- Rear shell of a robot's head; it comes off for service.
- Datum: the crossing of the turn and nod axes. x across, y up, z forward. It meets the face shell at z = 0.
- Face bosses: 6.4 mm across with 2.3 pilots, ending at z = 30, at (±54, 40) and (±48, -34).
- Below, the head moves in a fixed bowl of 77.5 mm radius: 45° each way in turn, 14° up and down in nod. Behind the head the bowl's rim rises to y = -21. The bowl is fitted from below, after this shell.
- A fixed neck housing, 38 mm across, rises through the bowl to y = -49.
- On top, a dome 98 mm across with a 103 mm flange beneath, its upper face at y = 72.6, shared with the face shell.
- Microphones, 8 mm across, at y = 24 on both sides, out to x = ±78.
- A metal bracket inside reaches z = -32, within x = ±43 and y = ±14.
- Pushed with up to 30 N.
- 2,000 a year.

The shell is seen from all round and has to come off often, so it is a 2.5 mm ABS moulding with four screws driven from behind. Their wells reach 30 mm past the seam and fit 1.5 mm over the face's bosses, which lines the two shells up. The heads lie deep inside, on 2.5 mm floors.

Where it lies in the bowl, the outside is a ball of 76 mm radius about the crossing of the axes. Its gap to the bowl is 1.5 mm at every angle. The throat is 76 mm across: its edge lies 30° from straight down, and with 14° of nod it comes to 76 x sin 16° = 21 mm from the neck's axis. That clears the 19 mm housing by 2 mm.

The four screws alone don't free the shell. At the bowl's rim, y = -21, the gap straight back is √(77.5² - 21²) - √(76² - 21²) = 1.6 mm, and the wells need 31.5 mm to leave the face. With the bowl in one piece, the head would first have to be lifted off the torso for each service and the bowl drawn off downward. The shell comes off often, so the bowl's designer is asked to make all of the bowl behind z = 0 and above y = -67 a piece of its own, screwed on from behind. With the torso's back and this piece off, and the head level and facing forward, the shell comes straight back: its lowest edge, at y = -√(76² - 38²) = -65.8, passes 1.2 mm over what stays of the bowl.

Above the axis the ball grows into a fuller dome. Bulges at the ears hold half of each microphone's seat. Crown, throat and microphone openings all lie on the seam, so the mould forms them without slides.

The part in OpenSCAD (millimetres):

```openscad
// Head back.

$fn = 128;
eps = 0.01;

WALL = 2.5;
FLOOR = 2.5;     // under a screw's head
REGISTER = 1.5;  // the socket in which a boss locates
SMALL = 2.9;
HEAD_R = 76;
HEAD_TOP = 93;
HEAD_FULL = 2.5;
THROAT_R = 38;
CROWN_R = 49;
EAR_AT = [48, 10];
EAR_R = 34;
MIC_Z = 24;
MIC_D = 8;
HEAD_BOSSES = [[54, 40], [-54, 40], [48, -34], [-48, -34]];
HEAD_MEET = 30;
ROOT = -60;

// Velocities at the points p of a smooth cubic curve, h apart; the first and last stay fixed.
function velocities(p, h, v, n = 30) = n == 0 ? v :
    velocities(p, h, [for (i = [0 : len(p) - 1])
        i == 0 || i == len(p) - 1 ? v[i] :
        (3 * (h[i] / h[i - 1] * (p[i] - p[i - 1]) + h[i - 1] / h[i] * (p[i + 1] - p[i]))
            - h[i] * v[i - 1] - h[i - 1] * v[i + 1]) / (2 * (h[i - 1] + h[i]))], n - 1);

function hermite(p, q, u, v, t) =
    p + (q - p) * t * t * (3 - 2 * t) + u * t * (1 - t) * (1 - t) - v * t * t * (1 - t);

function spline(p, start, end, steps = 8) =
    let (last = len(p) - 1,
         h = [for (i = [0 : last - 1]) norm(p[i + 1] - p[i])],
         v = velocities(p, h, [for (i = [0 : last]) i == 0 ? start : i == last ? end : [0, 0]]))
    [for (i = [0 : last - 1], k = [0 : steps - 1])
        hermite(p[i], p[i + 1], h[i] * v[i], h[i] * v[i + 1], k / steps), p[last]];

function reach(a) = pow(pow(cos(a), HEAD_FULL) + pow(sin(a), HEAD_FULL), -1 / HEAD_FULL);

// A round post, d across at z0, that thickens toward z1.
module post(x, y, z0, z1, d, draft = 0.5) {
    high = abs(z1 - z0);
    translate([x, y, z0])
        mirror([0, 0, z1 < z0 ? 1 : 0])
            cylinder(h = high, r1 = d / 2, r2 = d / 2 + high * tan(draft));
}

// The tube in which a screw's head lies sunk; it reaches over the boss that it meets.
module well(x, y) {
    post(x, y, HEAD_MEET + REGISTER, ROOT, 2 * SMALL + 4.2);
}

module well_holes(x, y) {
    post(x, y, HEAD_MEET - FLOOR, ROOT, 2 * SMALL + 0.8);
    post(x, y, HEAD_MEET + 1, HEAD_MEET - FLOOR - 1, SMALL + 0.4, 0);
    post(x, y, HEAD_MEET, HEAD_MEET + 2 * REGISTER, 2.2 * SMALL + 0.2, 1);
}

// The back half of a ball below the nod axis, a fuller dome above it.
module skull(wall) {
    r = HEAD_R - wall;
    top = HEAD_TOP - wall;
    dome = [for (a = [0 : 15 : 75]) reach(a) * [r * cos(a), top * sin(a)]];
    rotate([-90, 0, 0])
        rotate_extrude(angle = 180, $fn = 180)
            polygon(concat(
                spline(concat(dome, [[0, top]]), [0, 1.05], [-1.8, 0]),
                [for (k = [0 : 29]) let (a = -90 + 3 * k) [r * cos(a), r * sin(a)]]));
}

module head_skin(wall) {
    skull(wall);
    for (s = [0, 1])  // ears
        mirror([s, 0, 0])
            intersection() {
                translate([EAR_AT[0], EAR_AT[1], 0])
                    sphere(r = EAR_R - wall);
                translate([EAR_AT[0] + 12, -HEAD_R, -HEAD_R])
                    cube([HEAD_R, 2 * HEAD_R, HEAD_R]);
            }
}

// Openings on the parting: crown, throat and microphones.
module head_notches() {
    translate([0, 68, 0])
        rotate([-90, 0, 0])
            cylinder(h = HEAD_TOP + 2 - 68, r = CROWN_R);
    translate([0, -HEAD_R - 2, 0])
        rotate([-90, 0, 0])
            cylinder(h = HEAD_R + 2 - 58, r = THROAT_R);
    for (s = [0, 1])
        mirror([s, 0, 0])
            translate([70, MIC_Z, 0])
                rotate([0, 90, 0])
                    cylinder(h = 16, d = MIC_D + 0.06);
}

difference() {
    union() {
        difference() {
            head_skin(0);
            translate([0, 0, eps])
                head_skin(WALL);
        }
        // wells, rooted in the middle of the wall
        intersection() {
            for (b = HEAD_BOSSES)
                well(b[0], b[1]);
            union() {
                head_skin(WALL / 2);
                translate([-HEAD_R, -HEAD_R, -1])
                    cube([2 * HEAD_R, 2 * HEAD_R, HEAD_MEET + 10]);
            }
        }
    }
    head_notches();
    for (b = HEAD_BOSSES)
        well_holes(b[0], b[1]);
}
```
